- A line worker hooks a stick into this part to pull a 15 kV rubber plug off its bushing.
- Datum: the pull is along +X; the cable axis Z is at x = 0.
- It is moulded into conducting rubber, which breaks at 12 MPa. The rubber back lies between a cylinder of radius 27.5 mm about Z and a flat face at x = 32, within a radius of 23.5 mm about X.
- Beyond that face, a rubber fin 16 mm wide in Y runs to x = 56. It is 40 mm high, narrowing from x = 45.5 to 23 mm at its end.
- The hook passes through along Y and needs an opening of at least 14 × 17 mm.
- Loads: 2.22 kN pull; 13.6 N m twist about X.
- Outdoors and under water.
- 50,000 a year; heavy machining is too dear.

The rubber is the weak partner, so the load has to be spread. A curved foot, 38 × 26 × 2.5 mm, lies in the rubber back. Less its rounded corners and four 5 mm holes, it has about 890 mm² of projected area, which gives 2.5 MPa at 2.22 kN. Rubber flows through the holes and into a small notch, and locks the foot as well as bonding to it.

The ring is 11 mm wide, which leaves 2.5 mm of rubber on each side in the fin. Its D-shaped hole is 15.5 × 19 mm. The 3 mm nose, taken as a beam built in at both ends, sees 2220 × 22.5/8 over 16.5 mm³, about 380 MPa. That is too much for 304, so the steel is 17-4PH aged to 40 HRC.

Cut from a block, over four fifths of the steel would be chips. Investment casting gives foot, holes and ring in one piece, with 0.8 mm fillets at the ring's root.

CAD program (CadQuery, mm):

```python
"""Pulling eye."""

import cadquery as cq

BACK_R = 23.5
EYE_X, EYE_END_X, EYE_HALF, EYE_CORNER, EYE_NOTCH = 29, 51, 13, 11.5, 3.5
HOOK_X, HOOK_END_X, HOOK_HALF, HOOK_CORNER = 32.5, 48, 9.5, 9
EYE_WIDTH = 11
FOOT, FOOT_HALF, FOOT_CORNER, FOOT_ROOT = 2.5, 19, 5, 0.8  # a saddle, buried and bonded in the rubber back, spreads pull and twist
FOOT_HOLE, FOOT_HOLE_PITCH = 5, (26, 11)  # the rubber rivets itself through four holes
EDGE = 0.5


def saddle(inner_r, outer_r, half):
    """Half a tube about the cable's axis, on its +X side."""
    return (
        cq.Workplane("XY")
        .moveTo(0, -outer_r)
        .threePointArc((outer_r, 0), (0, outer_r))
        .lineTo(0, inner_r)
        .threePointArc((inner_r, 0), (0, -inner_r))
        .close()
        .extrude(half, both=True)
    )


def hook_hole():
    """The D that the hot stick's hook goes through."""
    return (
        cq.Workplane("XY", origin=(HOOK_X, 0, 0))
        .box(HOOK_END_X - HOOK_X, 2 * EYE_WIDTH, 2 * HOOK_HALF, centered=(False, True, True))
        .edges("|Y").edges(">X").fillet(HOOK_CORNER)
        .edges("|Y").edges("<X").fillet(1)
    )


foot = (
    cq.Workplane("YZ")
    .rect(2 * FOOT_HALF, 2 * EYE_HALF)
    .extrude(HOOK_X)
    .edges("|X").fillet(FOOT_CORNER)
    .cut(cq.Workplane("YZ").rarray(*FOOT_HOLE_PITCH, 2, 2).circle(FOOT_HOLE / 2).extrude(HOOK_X))
    .intersect(saddle(EYE_X, EYE_X + FOOT, BACK_R))
)

plate = (
    cq.Workplane("XY", origin=(EYE_X + EDGE, 0, 0))
    .box(EYE_END_X - EYE_X - EDGE, EYE_WIDTH, 2 * EYE_HALF, centered=(False, True, True))
    .edges("|Y").edges(">X").fillet(EYE_CORNER)
)

eye = (
    foot.union(plate)
    .edges("|Z")
    .edges(cq.selectors.BoxSelector((EYE_X + EDGE, -EYE_WIDTH, -1), (EYE_X + FOOT, EYE_WIDTH, 1)))
    .fillet(FOOT_ROOT)
    .cut(hook_hole())
    .cut(cq.Workplane("YZ", origin=(EYE_X, 0, 0)).sphere(EYE_NOTCH / 2))  # the rubber keys into this notch
)

result = eye
```
